- Brings natural gas from the rear of a built-in cooker to the manifold behind its front panel.
- Datum: the centre of an 11 mm hole in the manifold's flat rear face. That face points backwards and 30° down.
- Rear end: a socket 14.2 mm in diameter and 6 mm deep, in a nipple. Its mouth faces forward, 395.3 mm behind and 18.0 mm below the datum, at the same x.
- On the way it passes a 30 mm hole in a bulkhead, centred 18 mm below the datum and about 40 mm behind.
- Flow 0.2 litres a second at 1.0 kPa. Both ends must be gas-tight for life.
- A 170 g regulator hangs on the nipple, which the rear wall steadies.
- Warm, damp air with some grease.
- 2,000 a year.

The socket calls for 14 mm tube. With a 1.5 mm wall it has an 11 mm bore, the same as the manifold's hole. At 0.2 litres a second gas moves at 2.1 m/s, whose velocity pressure is under 2 Pa out of 1,000, so the pipe takes nothing noticeable from the burners.

It is 304 stainless, welded at both ends, so it has no seal of its own that can age. The 1.5 mm wall gives the welder some metal.

The pipe leaves square to the manifold's sloping face, which makes a plain round weld. After 36 mm, measured to the corner, one 30° bend brings it level. The bend's radius is 28 mm, two diameters, and about 28 mm of straight pipe stays in front of it for the bender's clamp. The rear end fills the socket's 6 mm.

The model, in CadQuery:

```python
"""Inlet pipe."""

import math

import cadquery as cq

TILT = 30
CREASE_Y = -30
CREASE_Z = 139
KNOB_DROP = 51
VALVE_DEPTH = 27
PORT_Z = -21
PAD_Y = 20
MANIFOLD = 20
PIPE_X, PIPE_D, PIPE_WALL, PIPE_DROP = 100, 14, 1.5, 36
NIPPLE_Y = 405
SOCKET_L = 6
FACE = cq.Location((0, CREASE_Y, CREASE_Z), (1, 0, 0), 90 - TILT)
DIALS = FACE * cq.Location((0, -KNOB_DROP, 0))
VALVE_ROW = DIALS * cq.Location((0, 0, -VALVE_DEPTH))
MANIFOLD_AT = VALVE_ROW * cq.Location((0, PAD_Y + MANIFOLD / 2, PORT_Z))
PIPE_START = cq.Vector(
    *(MANIFOLD_AT * cq.Location((PIPE_X, 0, -MANIFOLD / 2))).toTuple()[0]
)
PIPE_KNEE = cq.Vector(
    *(MANIFOLD_AT * cq.Location((PIPE_X, 0, -MANIFOLD / 2 - PIPE_DROP))).toTuple()[0]
)

d = PIPE_D
wall = PIPE_WALL
knee = PIPE_KNEE - PIPE_START
end_y = NIPPLE_Y + SOCKET_L - PIPE_START.y

# The knee turns by TILT on a radius of 2 * d
setback = 2 * d * math.tan(math.radians(TILT / 2))
bend_start = knee - knee.normalized() * setback

path = (
    cq.Workplane("YZ")
    .moveTo(0, 0)
    .lineTo(bend_start.y, bend_start.z)
    .tangentArcPoint((knee.y + setback, knee.z), relative=False)
    .lineTo(end_y, knee.z)
)

tube = (
    cq.Workplane(cq.Plane(origin=(0, 0, 0), xDir=(1, 0, 0), normal=knee.toTuple()))
    .circle(d / 2)
    .circle(d / 2 - wall)
    .sweep(path)
)

result = tube
```
